- Sits on the end of a post and presses a small dome switch in a toy. It must soften the end of the stroke, so that hard stops elsewhere can vary a little.
- Datum: end face of the post, 2.2 mm across; only the last 1.7 mm of its length is free.
- Switch button: 2 mm across, 1.6 N to click after 0.25 mm of its own travel. Keep it under about 8 N.
- Four places: the button starts 2.95 mm away and comes 1.7 mm nearer.
- Two places: it starts 2.2 mm away and comes 0.95 mm nearer, inside a well 5.5 mm across.
- No contact at rest, and one part for all six.
- It has to stay on when the post hangs upside down.
- 180,000 a year.

One height has to suit both places. With 2.0 mm above the post, the gaps at rest are 0.95 and 0.2 mm. Take those and the switch's 0.25 mm from the strokes, and 0.5 mm is left in both cases for the rubber to give.

That sets the stiffness. A nose 1.9 mm across and 1.2 mm high, in silicone of about 5 MPa, gives 5 x 2.8 / 1.2 = 12 N/mm. The 0.8 mm roof beneath it gives a little too, so I reckon on 10 N/mm: the click comes 0.16 mm into the squeeze, and the switch never sees more than about 5 N. The nose is narrower than the button, so it bears on that and not on the switch's body.

The skirt is 1.6 mm deep with a bore of 1.96 mm, stretched over the 2.2 mm post, and that grip alone holds it. A flared mouth starts it on the post. It is pressed in silicone of 70 Shore A, in a mould that parts at the skirt.

CAD program (build123d, mm):

```python
"""Switch bumper."""

from functools import cache
from build123d import *

POST_D = 2.2
BUMPER_D = 3.6
BUMPER_SKIRT = 1.6
BUMPER_ROOF = 0.8
BUMPER_NOSE = (1.9, 1.2)


@cache
def make_switch_bumper():
    """A cap stretched over a post. z = 0 is the mouth of the skirt, and the post's end face lies at z = 1.6, with the nose above it.
    It gives at about 10 N/mm, so its switch has clicked before the stroke meets its hard stop."""
    bore, shoulder, (nose, high) = POST_D / 2 - 0.12, BUMPER_SKIRT + BUMPER_ROOF, BUMPER_NOSE
    with BuildPart() as bumper:
        with BuildSketch(Plane.XZ):
            Polygon((0, BUMPER_SKIRT), (bore, BUMPER_SKIRT), (bore, 0.3), (bore + 0.25, 0), (BUMPER_D / 2, 0), (BUMPER_D / 2 - 0.1, shoulder),
                    (nose / 2, shoulder), (nose / 2 - 0.05, shoulder + high), (0, shoulder + high), align=None)
        revolve(axis=Axis.Z)
    return bumper.part


result = make_switch_bumper()
```
